Two hinges carry the 13 kg lid of a benchtop centrifuge through 70 degrees, and one design of leaf must serve on both lid and cabinet, turned over, so that two leaves interleave on a pin; that makes 1,200 leaves a year. The pin is 6 mm thick, with clips 32 mm either side of its middle, and its axis stands 5.15 mm off the wall that the leaf is fixed to, by M4 screws 40 mm apart and 21.5 mm from the axis. When someone pushes the open lid back against its stops, each hinge sees about 360 N along the cabinet's leaf; the room is dry, apart from wiping with ethanol.

A strip of 2 mm DC01 steel, laser cut and curled, gives plate and knuckles in one piece. It is zinc plated afterwards.

The leaf is 64 mm wide and has two knuckles of 15.6 mm on a 16 mm grid, placed off centre. Turned over, a second leaf fills the gaps with 0.4 mm of play. The plate between the knuckles stops 5.65 mm short of the axis, measured along the leaf, and its nearest corner clears the other leaf's curl by 1.3 mm. The curl has a 3.15 mm inside radius, so the pin has 0.3 mm of play.

Each knuckle takes 180 N, and the force acts 4.15 mm from the middle of the sheet: 180 x 4.15 / (15.6 x 2² / 6) = 72 MPa. That is about half of the 140 MPa at which the softest DC01 yields.

CAD program (CadQuery, mm):

```python
"""Hinge leaf. Hangs down from the pin's axis; two of them, one turned over, interleave."""

import cadquery as cq

THICK = 2
DECK = 283
HIGH_ROW = DECK - 20
CLEAR = {3: 3.4, 4: 4.5, 5: 5.5}  # screw holes
LEAF_W = 64
LEAF_L = 30
KNUCKLE = 3.15
CURL = 285
LEAF_PITCH = 40
HINGE_Z = DECK + 1.5


def slab(size, z0, z1, centre=(0, 0)):
    return cq.Workplane("XY", origin=(*centre, z0)).box(
        *size, z1 - z0, centered=(True, True, False)
    )


r, w = KNUCKLE + THICK, LEAF_W / 4
part = slab((LEAF_W, THICK), -LEAF_L, -r - 0.5, centre=(0, THICK / 2 - r))
for x in (-1.5 * w, 0.5 * w):
    part = part.union(slab((w - 0.4, THICK), -LEAF_L, 0, centre=(x, THICK / 2 - r)))
    curl = (
        cq.Workplane("XY")
        .moveTo(x, THICK / 2 - r)
        .rect(w - 0.4, THICK)
        .revolve(CURL, (0, 0, 0), (-1, 0, 0))
    )
    part = part.union(curl)

holes = (
    cq.Workplane("XZ", origin=(0, 0, HIGH_ROW - HINGE_Z))
    .pushPoints([(s * LEAF_PITCH / 2, 0) for s in (-1, 1)])
    .circle(CLEAR[4] / 2)
    .extrude(2 * r)
)

result = part.cut(holes)
```
